Tools bolt to this plate at the end of a robot arm, and it passes their force to a sensor behind. Its front is the datum and follows ISO 9409-1-50-4-M6: 63 mm spigot, 31.5 mm recess, four M6 on a 50 mm circle and a 6 mm dowel hole on the same circle, 45° from them.

At 12.5 mm behind the front is the sensor's square hub, 42 mm across. Four M5 screws come through its corners on a 40 mm circle, turned 22.5° from the M6, with two 3 mm dowels 13 mm apart across the hub's centre, on the line between two opposite screws. The screws reach 6.5 mm into the plate. Between the corners run four measuring spokes, each 6 mm wide with a 3.5 mm slot on either side; nothing may touch them, nor the fixed rim round the hub. The rim's mouth is 64 mm across and opens 6.5 mm behind the front, and the gap must keep out dust and splashes. Loads reach 68 N m in a crash. 1,200 are needed a year.

Only the hub may carry the plate, so the back has a 48 mm pad that stands 0.5 mm proud. Two crossed grooves, 13 mm wide and 0.5 mm deep, clear spokes and slots, which leaves the plate resting on the hub's corners.

In a crash the worst M5 sees 68 / 0.04 = 1700 N, about 120 MPa. 6061-T6 holds that over the 6.5 mm that the screws reach into threads 8 mm deep, so the plate is turned from bar, milled, drilled and polished. All threads are blind, and the M6 holes stop 2 mm short of the back. The 22.5° turn keeps about 4.5 mm of metal between M5 and M6 threads.

The gap round the plate can't be closed by anything stiff, or the force would bypass the sensor. A groove 1.1 mm deep takes a 60 x 2 O-ring, which is squeezed from 2 to 1.6 mm against the mouth.

The part in CadQuery (millimetres):

```python
"""Tool plate."""

import cadquery as cq

PITCH = {2: 0.4, 2.5: 0.45, 3: 0.5, 4: 0.7, 5: 0.8, 6: 1, 8: 1.25, 10: 1.5}
LEAD = 0.5
SLIP = 0.02
TIGHT = 0.01  # a side: pressed dowels
TOOL_SPIGOT = 31.5
TOOL_RECESS = 15.75
TOOL_RECESS_DEPTH = 6
TOOL_BOLTS = 25
TOOL_GAP = 0.5  # round and behind the tool plate
TOOL_PLATE = 12.5
TOOL_PAD = 24
TOOL_THREAD = 8
TOOL_SEAL_GROOVE = (30.4, -10, -7.5)
SENSOR_TURN = -22.5
SENSOR_SLOT = 3.5
SPOKE = 6
SENSOR_SCREW = (5, 10)
SENSOR_SCREWS = 20
SENSOR_DOWEL = (3, 8)
SENSOR_DOWELS = 6.5


def tap_drill(d):
    """Diameter and extra depth of the drilled hole under a blind thread."""
    return round(d - PITCH[d] + 0.01, 1), 2 * PITCH[d]


def tool_plate_profile():
    rim, back, (root, low, high) = TOOL_SPIGOT - SLIP, TOOL_GAP - TOOL_PLATE, TOOL_SEAL_GROOVE
    return [(0, -TOOL_PLATE), (TOOL_PAD, -TOOL_PLATE), (TOOL_PAD, back), (rim - LEAD, back), (rim, back + LEAD), (rim, low), (root, low), (root, high), (rim, high),
            (rim, -LEAD), (TOOL_SPIGOT - LEAD, 0), (TOOL_RECESS + LEAD, 0), (TOOL_RECESS, -LEAD), (TOOL_RECESS, -TOOL_RECESS_DEPTH), (0, -TOOL_RECESS_DEPTH)]


def back_plane():
    return cq.Workplane("XY", origin=(0, 0, -TOOL_PLATE))


plate = cq.Workplane("XZ").polyline(tool_plate_profile()).close().revolve(360, (0, 0, 0), (0, 1, 0))

# Two grooves keep the plate clear of the spokes; it bears on the hub's four corners.
groove_width = SPOKE + 2 * SENSOR_SLOT
for turn in (0, 90):
    plate = plate.cut(back_plane().slot2D(2 * TOOL_PAD + groove_width, groove_width, SENSOR_TURN + turn).extrude(TOOL_GAP))

# Tool bolts and locating pin
drill, extra = tap_drill(6)
plate = (
    plate.faces(">Z").workplane(origin=(0, 0, 0))
    .polarArray(TOOL_BOLTS, 45, 360, 4).cskHole(6, 7, 90, depth=TOOL_THREAD)
    .faces(">Z").workplane(origin=(0, 0, 0))
    .polarArray(TOOL_BOLTS, 45, 360, 4).hole(drill, TOOL_THREAD + extra)
    .faces(">Z").workplane(origin=(0, 0, 0))
    .pushPoints([(TOOL_BOLTS, 0)]).cskHole(6.01, 7, 90, depth=7)
)

# Sensor screws
drill, extra = tap_drill(SENSOR_SCREW[0])
for d, depth in ((SENSOR_SCREW[0], TOOL_THREAD), (drill, TOOL_THREAD + extra)):
    plate = plate.cut(back_plane().polarArray(SENSOR_SCREWS, SENSOR_TURN + 45, 360, 4).circle(d / 2).extrude(depth))

# Half of the dowel's length is pressed into one piece, and the other half slips into the next.
d, length = SENSOR_DOWEL
plate = plate.cut(
    back_plane().polarArray(SENSOR_DOWELS, SENSOR_TURN + 45, 360, 2).circle(d / 2 - TIGHT).extrude(length / 2 + 0.5)
)

result = plate
```
